Each planet gear of a small planetary gearbox turns on a pin that is held at one end only. The pin is pressed into a carrier 7 mm thick, in a 5.97 mm hole; the carrier's face is the datum. From there follow a 0.5 mm thrust washer, the 10 mm wide planet, a second washer and 0.25 mm of end play, and the pin must keep them all from sliding off. The washers are 12 mm outside with 6.06 mm holes. A needle bearing for a 6 mm shaft, 9 mm long, sits in the planet and runs directly on the pin in grease, at up to 2,133 rpm. The peak load is 241 N, 5.5 mm from the carrier. The pocket round the pin leaves 6 mm from its axis outwards and ends 19.7 mm from the datum. Three pins for each of 600 gearboxes make 1,800 a year.

The needles use the pin as their inner track, so it must be hard and ground. 100Cr6 hardens right through, which suits a plain 6 mm pin turned from bar.

The load bends it at the carrier's face with 32 x 241 x 5.5 / (π x 6³) = 63 MPa, low for this steel. That allows the pin to be held at one end, without a second carrier plate.

A head, 10 mm wide and 1.5 mm thick, keeps washers and planet on and leaves 1 mm to the pocket's wall. Under it, a groove 0.2 mm deep with a 0.5 mm radius lets the grinding wheel run out; it lies at the free end, where there is almost no bending. The shank is 18.25 mm long: 11.25 mm for the planet with its washers and play, and 7 mm in the carrier. A 0.5 mm chamfer starts it in the hole.

The part in CadQuery (millimetres):

```python
"""Planet pin. z = 0 is the head's free face, and z points to the carrier, whose face (the datum) lies at z = 12.75."""

import math

import cadquery as cq

SHIELD_L = 13
HOUSING_L = 129
FLANGE_T = 8
ADAPTER_L = 42
RING_W = 12
RING_PROUD = 2
PLANET_W = 10
THRUST_T = 0.5
END_PLAY = 0.25
PIN_D, PIN_HEAD_D, PIN_HEAD_T, RELIEF_R, RELIEF_DEPTH = 6, 10, 1.5, 0.5, 0.2
CARRIER_T = 7
Y_FRONT = SHIELD_L + HOUSING_L
Y_FACE = Y_FRONT + FLANGE_T
Y_GEAR = Y_FACE + ADAPTER_L
Y_RING = Y_GEAR - RING_PROUD
Y_PLANET = Y_RING + (RING_W - PLANET_W) / 2
Y_CARRIER = Y_PLANET + PLANET_W + THRUST_T
Y_PIN = Y_PLANET - THRUST_T - END_PLAY - PIN_HEAD_T

PIN_L = Y_CARRIER + CARRIER_T - Y_PIN
HEAD_CHAMFER, END_CHAMFER = 0.3, 0.5

relief_z = PIN_HEAD_T + RELIEF_R
relief_half_w = math.sqrt(RELIEF_R**2 - (RELIEF_R - RELIEF_DEPTH) ** 2)

result = (
    cq.Workplane("XZ")
    .moveTo(0, 0)
    .lineTo(PIN_HEAD_D / 2 - HEAD_CHAMFER, 0)
    .lineTo(PIN_HEAD_D / 2, HEAD_CHAMFER)
    .lineTo(PIN_HEAD_D / 2, PIN_HEAD_T)
    .lineTo(PIN_D / 2, PIN_HEAD_T)
    # relief for the grinding wheel
    .lineTo(PIN_D / 2, relief_z - relief_half_w)
    .threePointArc((PIN_D / 2 - RELIEF_DEPTH, relief_z), (PIN_D / 2, relief_z + relief_half_w))
    .lineTo(PIN_D / 2, PIN_L - END_CHAMFER)
    .lineTo(PIN_D / 2 - END_CHAMFER, PIN_L)
    .lineTo(0, PIN_L)
    .close()
    .revolve(360, (0, 0), (0, 1))
)
```
